Join a gearmotor's shaft to the pinion shaft below it, in line, for 1.9 N m in both directions at 144 rpm; 300 a year. Measured down from the motor's face, its 12 mm shaft ends at 32 mm and the pinion shaft's 12 mm end begins at 34 mm; each carries a 4 × 4 × 20 mm key standing 1.5 mm proud, at 10 to 30 mm and 36 to 56 mm, and a spacer on the pinion shaft, 22 mm across, ends at 57 mm and must be kept from moving up. All this sits in a closed 36 mm bore under the motor's 4 mm high pilot, with one 10 mm access hole 46 mm down, on the side away from the keys, and the motor must lift off without anything being loosened on its shaft.

One housing centres both shafts, so a rigid sleeve can join them and no flexible element is needed. I turn it from C45 and blacken it.

**Length.** At 48 mm it rests on the spacer and covers 23 mm of each shaft, so both keys lie fully inside. It ends 5 mm below the motor's pilot.

**Torque.** One 4 mm keyway, 1.8 mm deep, runs right through the 12 mm bore and takes both keys. The force is 1.9 N m / 0.006 m = 317 N. Over 16 mm of straight key and 1.5 mm of height that is 13 MPa.

**Holding.** A single M6 set screw, 11 mm from the lower end and opposite the keyway, clamps the sleeve to the pinion shaft and so keeps the spacer down. It lines up with the access hole. The motor's end has no screw, so the motor simply lifts out.

**Diameter.** At 28 mm the wall is 8 mm, which takes an 8 mm long set screw flush, and 4 mm stays free all round.

CAD program (build123d, mm):

```python
"""Coupling. z = 0 is its lower end, 57 mm below the motor's face, and z points up to the motor.

LOWER_BEARING, UPPER_BEARING, COUPLING_Z and GRUB_Z are heights above a point on the axis 218 mm below that face.
"""

from build123d import *

SMALL = (17, 22.8, 35, 10)
DRIVE_KEY = (4, 20, 2.5, 1.8)
STUB_D, LOWER_BEARING, SPACER_L, COUPLING_L, COUPLING_D, GRUB_Z = 12, 49, 46, 48, 28, 172
UPPER_BEARING = LOWER_BEARING + SMALL[3] + SPACER_L
COUPLING_Z = UPPER_BEARING + SMALL[3] + SPACER_L
GRUB = Pos(-COUPLING_D / 2, 0, GRUB_Z - COUPLING_Z) * Rot(0, -90, 0)
BELOW = (Align.CENTER, Align.CENTER, Align.MAX)
COUPLING = [(STUB_D / 2, 0, 0.5), (COUPLING_D / 2, 0, 1), (COUPLING_D / 2, COUPLING_L, 1), (STUB_D / 2, COUPLING_L, 0.5)]


def chamfered(outline):
    """The corners of a turned outline, with its chamfers cut."""
    corners = []
    for before, (r, z, *size), after in zip([outline[-1], *outline], outline, [*outline[1:], outline[0]]):
        corners += [tuple(Vector(r, z) + (Vector(*n[:2]) - Vector(r, z)).normalized() * size[0])[:2] for n in (before, after)] if size else [(r, z)]
    return corners


def turned(outline):
    with BuildPart() as body:
        with BuildSketch(Plane.XZ):
            Polygon(*chamfered(outline))
        revolve(axis=Axis.Z)
    return body.part


def drill(place, spots, d, depth):
    """Holes in the piece being built, down the z of place."""
    with Locations(*[place * Pos(*spot) for spot in spots]):
        Cylinder(d / 2, depth, align=BELOW, mode=Mode.SUBTRACT)


def hub_keyway(d, key):
    Box(d / 2 + key[3], key[0], 400, align=(Align.MIN, Align.CENTER, Align.CENTER), mode=Mode.SUBTRACT)


with BuildPart() as sleeve:
    add(turned(COUPLING))
    hub_keyway(STUB_D, DRIVE_KEY)
    drill(GRUB, [(0, 0)], 6, COUPLING_D / 2)

result = sleeve.part
```
